The boom spool of a satellite turns on a fixed steel axle and needs a plain bearing at each end of its hub. One design should serve both ends; four a year.

- Axle: 15.95 mm. Hub bore: 19.0 mm (19.2 over the top 2 mm), and 38.7 mm from end face to end face.
- Inside the hub, two seals, 2.4 mm thick each, close in a damping grease. At least 15 mm between them must stay free for it. The bearings lie outside and get none.
- Thrust: a fixed face lies 1.1 mm from the hub's lower end face, inside a recess 34 mm across. Another lies 1.4 mm from the upper one.
- Launch load: 490 N sideways, shared by the two. In use the load is light: one run of 13 turns at about 18 rad/s.
- Dry, in vacuum, -40 to 70 °C. It must not seize when cold.

PTFE runs dry in vacuum, and the load suits it: 490 / (2 × 16.2 × 9) = 1.7 MPa, for the launch only. At four a year I turn it from rod.

Cold decides the bore. From 20 to -40 °C it shrinks by about 16.2 × 60 × 0.00012 = 0.12 mm, and pressing in can take another 0.08. So the bore is 16.2 mm, 0.25 over the axle, which still leaves 0.05.

The outside is 19.08 mm, pressed into 19.0. Cold loosens that grip too, so a flange 24 mm across and 1 mm thick keeps the bushing captive between hub and thrust face, with 0.1 mm of play below and 0.4 above.

The seat is 9 mm long. Two of them and the seals leave 38.7 - 18 - 4.8 = 15.9 mm for the grease. Chamfers of 0.3 mm ease the press and, at the lower end, the axle's entry.

The part in CadQuery (millimetres):

```python
"""Boom bushing."""

import cadquery as cq

SLIP = 0.05  # a spigot is turned this much under its bore
PLASTIC_PRESS = 0.08  # a plastic piece is turned this much over its seat
RUN = 0.25  # a journal is this much under its dry PTFE bushing, so that it can't seize when cold
BREAK = 0.3  # lead-in chamfer
AXLE_D = 16
AXLE_JOURNAL = AXLE_D - SLIP
BUSH_L = 9
BUSH_FLANGE_T = 1
BOOM_BUSH = (AXLE_JOURNAL + RUN, 19, 24)  # bore, seat, flange


def revolved(outline):
    """A turned body from its half section, given as (diameter, z)."""
    return (
        cq.Workplane("XZ")
        .polyline([(d / 2, z) for d, z in outline])
        .close()
        .revolve(360, (0, 0, 0), (0, 1, 0))
    )


def bushing(bore, seat, flange):
    seat += PLASTIC_PRESS
    return revolved([(bore + 2 * BREAK, -BUSH_FLANGE_T), (flange, -BUSH_FLANGE_T), (flange, 0), (seat, 0), (seat, BUSH_L - BREAK), (seat - 2 * BREAK, BUSH_L),
                     (bore, BUSH_L), (bore, BREAK - BUSH_FLANGE_T)])


result = bushing(*BOOM_BUSH)
```
